On a lift truck's mast head, a chain sheave turns on a fixed axle. This part keeps the sheave from wandering inward and carries its finger guard.

- Axle: 44.95 diameter, plain, not turning.
- Datum: the sheave's inner side face. It needs about 0.25 play to this part. The sheave is 34 wide and 80 across.
- Guard: a half ring of 2 mm steel, 60 wide, fixed round this part and reaching out over the sheave.
- Chain and cable pulley under the guard reach 90 diameter and must not touch it.
- Loads: light side thrust and knocks on the guard.
- The position along the axle is set on assembly.
- 400 a year; outdoors only in transport.

A disc on a short hub does both jobs, and both are turned in one piece. The disc is 92 across, so the guard, welded to its rim, clears the 90 mm pulley by 1 mm all round. It is 4 thick, enough for the weld to a 2 mm strip. S235 suits that weld and the light load.

The hub makes the collar 18 long in all, so it sits square on the axle. It is 63 across, which leaves 9 mm of wall for an M6 set screw. The screw stands 11 from the sheave side, in the middle of the free hub. It grips anywhere on the plain axle, so the fitter sets the sheave's play and then locks it.

The bore is 45, a sliding fit on the axle, with 0.5 chamfers at both ends for threading it on.

The model, in CadQuery:

```python
"""Sheave collar."""

import cadquery as cq

LEAD_IN = 0.5
AXLE_D = 45
COLLAR_D = 92
COLLAR_HUB = 63
COLLAR_T = 4
COLLAR_LEN = 18

collar = (
    cq.Workplane("XY")
    .circle(COLLAR_D / 2)
    .extrude(-COLLAR_T)
    .union(cq.Workplane("XY").circle(COLLAR_HUB / 2).extrude(-COLLAR_LEN))
    .cut(cq.Workplane("XY").circle(AXLE_D / 2).extrude(-COLLAR_LEN))
)
collar = collar.faces("<Z").edges().chamfer(LEAD_IN)
collar = collar.faces(">Z").edges(cq.selectors.RadiusNthSelector(0)).chamfer(LEAD_IN)

# radial hole through one side of the hub
collar = collar.cut(
    cq.Workplane("YZ").center(0, -11).circle(6 / 2).extrude(COLLAR_D / 2)
)

result = collar
```
